An oven's fan motor hangs outside the rear wall, and this part holds it there. The wall is 1.5 mm galvanised sheet over 38 mm of insulation, upright and warm; both its faces can be reached until the insulation goes in.

Take the motor axis at the wall's outer face as datum. The motor's long shaft fixes its mounting face at 31.5 mm from the wall. That face is 86 mm square, with a pilot of 30 mm diameter and 2 mm height, and four M4 screws on a 74 mm square. They go in from the motor's side; their far ends lie in the gap before the wall, where nobody should have to hold a nut.

Motor with rotor: 2.5 kg, centre of mass about 45 mm behind its face. Torque: 0.35 N m at most, 1,400 rpm, running all day.

Quantity: 1,000 a year.

Weight makes a moment of 25 N x 76 mm = 1.9 N m at the wall, far more than the motor's torque. A folded hat in 2 mm galvanised sheet takes it and spot-welds to the wall.

The web is 104 mm wide and 90 mm high, so it backs the whole motor face. Its two legs stand on edge to the load: 2 x 2 x 90²/6 = 5,400 mm³, which gives under 1 MPa. The feet turn outward to ±70 mm, where a welding electrode reaches them.

A 30.2 mm hole centres the motor on its pilot. The 2 mm sheet matches the pilot's height. Clinch nuts sit behind the web in four 5.4 mm holes, since a spanner would have to reach into the 29.5 mm gap before the wall.

The legs leave open air between motor and warm wall, open above and below.

CAD program (FreeCAD, mm):

```python
"""Fan bracket, drawn where it sits in its cabinet.

The brief's datum, the motor axis at the wall's outer face, lies at x = -32, y = 298.5, z = 270; y points from the wall to the motor, z up.
"""

from math import sqrt
import FreeCAD as App
import Part
from FreeCAD import Vector

X, Y, Z = Vector(1, 0, 0), Vector(0, 1, 0), Vector(0, 0, 1)
PRESS_HOLE = {3: 4.2, 4: 5.4}  # for self-clinching nuts and standoffs


def square(side):
    return [(sx * side / 2, sy * side / 2) for sx in (-1, 1) for sy in (-1, 1)]


CHASSIS = 2.0  # sheet of the frame
OVEN_X = -32
SHELL_BACK = 298.5
FAN_Z = 270
FAN_FACE = 330
FAN_SCREWS = 74
SIDES = (-1, 1)


def flange(a, b, out, up, reach, t):
    """A right-angled flange, bent to an inner radius of t. a to b is its outer corner; the sheet arrives along out and ends 2 t short of it."""
    a, b = Vector(*a), Vector(*b)
    k = 1 - sqrt(0.5)

    def p(x, y):
        return a + out * x + up * y

    section = Part.Wire([
        Part.Arc(p(-2 * t, 0), p(-2 * t * k, 2 * t * k), p(0, 2 * t)).toShape(),
        Part.LineSegment(p(0, 2 * t), p(0, reach)).toShape(),
        Part.LineSegment(p(0, reach), p(-t, reach)).toShape(),
        Part.LineSegment(p(-t, reach), p(-t, 2 * t)).toShape(),
        Part.Arc(p(-t, 2 * t), p(-t - t * k, t + t * k), p(-2 * t, t)).toShape(),
        Part.LineSegment(p(-2 * t, t), p(-2 * t, 0)).toShape(),
    ])
    return Part.Face(section).extrude(b - a)


t, half, z0, z1 = CHASSIS, 52, FAN_Z - 45, FAN_Z + 45
web = Part.makeBox(2 * half - 4 * t, t, z1 - z0, Vector(OVEN_X - half + 2 * t, FAN_FACE - t, z0))
flanges = []
for s in SIDES:
    flanges.append(flange((OVEN_X + s * half, FAN_FACE, z0), (OVEN_X + s * half, FAN_FACE, z1), X * s, Y * -1, FAN_FACE - SHELL_BACK - 2 * t, t))
    flanges.append(flange((OVEN_X + s * (half - t), SHELL_BACK, z0), (OVEN_X + s * (half - t), SHELL_BACK, z1), Y * -1, X * s, 20, t))
bracket = web.multiFuse(flanges).removeSplitter()

holes = [Part.makeCylinder(30.2 / 2, t + 2, Vector(OVEN_X, FAN_FACE - t - 1, FAN_Z), Y)]
for x, z in square(FAN_SCREWS):
    holes.append(Part.makeCylinder(PRESS_HOLE[4] / 2, t + 1, Vector(OVEN_X + x, FAN_FACE - t - 0.5, FAN_Z + z), Y))
bracket = bracket.cut(holes)

result = bracket
Part.show(result)
```
